This piece closes the underside of a spraying drone's tail bay and ties its two rear arm roots together. Measure x aft from the frame's centre and y to each side. Flat undersides of the arm roots and a crosspiece take M5 bolts at (282, 177), (316, 177), (296, 195) and (293, 120), M6 screws at (269, 219) and (258, 207), and M4 screws at (224, 178) and (293, 55). Peak thrust pulls the piece sideways with about 6.1 kN. A battery pack passes vertically ahead of it, with corners at (276, 137.5) and 1 mm of play. The tail cover's lower rim rises at 35 degrees from x 406 to 440, and must be closed. Inside, the cover's side walls stand at y 168.5 from the arm roots to x 366, then close in straight to about y 110 at its end wall, whose inner face is at x 437. Hands need to reach the plugs inside through a removable dish, 70 × 190 mm, centred at x 352, with M4 screws at (310.5, 70) and (393.5, 70). Yearly need: 400.

The pull runs in the plane of the piece, so a sheet does the work: 5052-H32, 1.9 mm thick, cut by laser, with one fold.

The service opening is 66 × 186 mm. It leaves 52 mm of flat sheet fore and aft of it, less two 5.4 mm holes for clinch nuts. That is 78 mm², so 6.1 kN would give about 78 MPa if it spread evenly, even without the folded lip. But the arm roots' bolts all lie ahead of the opening, so the 32 mm strip there takes the larger share. If it took the whole pull on its 51 mm², it would see about 121 MPa, still under the sheet's least yield strength of about 160 MPa.

The sheet reaches forward beside the battery bay to cover the arm roots. The pull concentrates in the two inner corners where it does so, and these get a radius of 25 mm. The pack's corner still passes by about 4 mm, or 3 mm with its play used up.

At the tail a lip is folded up by 35 degrees, parallel to the cover's rim, and ends just short of its end wall.

CAD program (build123d, mm):

```python
"""Rear bottom deck."""

import math
from build123d import *

BEAM_L = 664
BEAM_W = 20
BEAM_OUT = 165
BEAM_IN = BEAM_OUT - BEAM_W
CROSS_T = 12
CROSS_X, CROSS_SCREW_Y = 293, 55
DECK_T = 1.9
DECK_BEND_R = 2
DECK_HALF = 166
DECK_INSET = 5
BOTTOM_GUSSET = 25  # the arms' thrust stretches the bottom decks round it
CLEAR = {3: 3.4, 4: 4.5, 5: 5.5, 6: 6.6, 8: 8.4}
CLINCH_HOLE = {3: 4.2, 4: 5.4}
KEY_HOLE = 6
ROOT_X, ROOT_Y, ARM_ANGLE = 277, 228, 47.5
BLOCK_HALF = 31
BLOCK_FLANGE = 5
BLOCK_TOE = 205
SPIGOT_L = 40
SPIGOT_SCREW_X = (-12, -28)
TOE_SCREW = (224, 178)
BLOCK_TIES = ((282, 177), (316, 177), (296, 195))
CROSS_TIE = (CROSS_X, 120)
CHEEK_X, CHEEK_SLOPE, CHIN_X, CHIN_ANGLE = 367, 0.82, 406, 35
TAIL_X = 440
TAB_W = 16
HATCH_X = 352
HATCH_L = 70
HATCH_W = 190
HATCH_RIM = 13
HATCH_SCREW_Y = 70
BOTH = (-1, 1)
CORNERS = [(sx, sy) for sx in BOTH for sy in BOTH]
UP = (0, 0, 1)


def sin(degrees):
    return math.sin(math.radians(degrees))


def cos(degrees):
    return math.cos(math.radians(degrees))


def on_arm(along, across=0):
    """Plan position of a point measured from the root face of the arm at +x, +y."""
    return (ROOT_X + along * cos(ARM_ANGLE) - across * sin(ARM_ANGLE), ROOT_Y + along * sin(ARM_ANGLE) + across * cos(ARM_ANGLE))


def bent_up(root, angle):
    """The underside of a deck's flange beyond its bend. root: the deck's underside where the bend starts, x outward."""
    lift = DECK_T + DECK_BEND_R
    return Plane(Location(root) * Pos(0, 0, lift) * Rot(0, -angle, 0) * Pos(0, 0, -lift))


def block_outline(face):
    """The corner's plan outside the beam, from toe to heel, with its root face moved out by face."""
    toe, heel = BEAM_OUT + BLOCK_FLANGE, ROOT_Y + (face - (BEAM_L / 2 - ROOT_X) * cos(ARM_ANGLE)) / sin(ARM_ANGLE)
    return [(BLOCK_TOE, toe), (TOE_SCREW[0] - 6, toe), on_arm(-SPIGOT_L - 2, BLOCK_HALF), on_arm(face, BLOCK_HALF), (BEAM_L / 2, heel)]


def cheek_y(x):
    """The decks' edge inside a cover's cheek."""
    return DECK_HALF - (x - CHEEK_X + 2) * CHEEK_SLOPE


def deck_holes():
    """The holes for the arm roots and the crosspiece, as (x, y, diameter)."""
    half = [(*on_arm(x), CLEAR[6]) for x in SPIGOT_SCREW_X] + [(*tie, CLEAR[5]) for tie in (*BLOCK_TIES, CROSS_TIE)] + [(*TOE_SCREW, CLEAR[4]), (CROSS_X, CROSS_SCREW_Y, CLEAR[4])]
    return [(x, sy * y, d) for x, y, d in half for sy in BOTH]


def deck_sheet(back, end, gusset, holes, flanges, cut_outs=()):
    """A deck's flat middle, drawn toward +x: it covers two corner blocks, and ends inside the cover."""
    half = [(back, BEAM_IN + 2), (BLOCK_TOE, BEAM_IN + 2), *block_outline(-0.5), (BEAM_L / 2, DECK_HALF), (CHEEK_X - 2, DECK_HALF), (end, cheek_y(end))]
    with BuildSketch() as sheet:
        Polygon(*[(x, -y) for x, y in half], *reversed(half), align=None)
        fillet([v for v in sheet.vertices() if BEAM_IN + 3 < abs(v.Y) and v.X < end - 1 or v.X < BLOCK_TOE + 1], 1.5)
        fillet([v for v in sheet.vertices() if abs(v.X - back) < 0.01 and abs(v.Y) < BEAM_IN + 3], gusset)
        for root, width, angle, outline in flanges:
            if width == TAB_W:
                with Locations(Pos(root.origin.X, root.origin.Y) * Rot(0, 0, math.degrees(math.atan2(root.x_dir.Y, root.x_dir.X)))):
                    Rectangle(10, width + 5, align=(Align.MIN, Align.CENTER), mode=Mode.SUBTRACT)
                    with GridLocations(0, width + 2.5, 1, 2):
                        SlotCenterToCenter(3, 2.5, mode=Mode.SUBTRACT)
        for x, y, diameter in holes:
            with Locations((x, y)):
                Circle(diameter / 2, mode=Mode.SUBTRACT)
        for cut_out in cut_outs:
            add(cut_out, mode=Mode.SUBTRACT)
    return sheet.sketch


def board_holes(pattern):
    return [(x, sy * y) for x, y in pattern for sy in BOTH]


def bottom_layout(tip, screws):
    """With the service opening, and a chin that closes the cover from below. Any screws given would each get a hole for the key; this deck has none."""
    root, length = CHIN_X - 1, (tip - DECK_INSET - CHIN_X) / cos(CHIN_ANGLE)
    wide, narrow = cheek_y(root + 3), cheek_y(tip - DECK_INSET + 1)
    with BuildSketch() as chin:
        Polygon((0, -wide), (length, -narrow), (length, narrow), (0, wide), align=None)
        fillet(chin.vertices().group_by(Axis.X)[-1], 4)
    flanges = [(Plane((root, 0, 0), x_dir=(1, 0, 0), z_dir=UP), 2 * wide, CHIN_ANGLE, chin.sketch)]
    holes = deck_holes() + [(HATCH_X + x, y, CLINCH_HOLE[4]) for x, y in HATCH_SCREWS] + [(x, y, KEY_HOLE) for x, y in board_holes(screws)]
    return deck_sheet(CROSS_X - CROSS_T / 2, root, BOTTOM_GUSSET, holes, flanges, [Pos(HATCH_X, 0) * RectangleRounded(HATCH_L - 4, HATCH_W - 4, 8)]), flanges


def rear_bottom_layout():
    return bottom_layout(TAIL_X, [])


def deck(sheet, flanges):
    with BuildPart() as plate:
        extrude(sheet, DECK_T, dir=UP)
        for root, width, angle, outline in flanges:
            with BuildSketch(Plane(root.origin, x_dir=root.y_dir, z_dir=root.x_dir)):
                Rectangle(width, DECK_T, align=(Align.CENTER, Align.MIN))
            revolve(axis=Axis(root.origin + (0, 0, DECK_T + DECK_BEND_R), -root.y_dir), revolution_arc=angle)
            with BuildSketch(bent_up(root, angle)):
                add(outline)
            extrude(amount=DECK_T)
    return plate.part


HATCH_SCREWS = [(sx * (HATCH_L + HATCH_RIM) / 2, sy * HATCH_SCREW_Y) for sx, sy in CORNERS]

result = deck(*rear_bottom_layout())
```
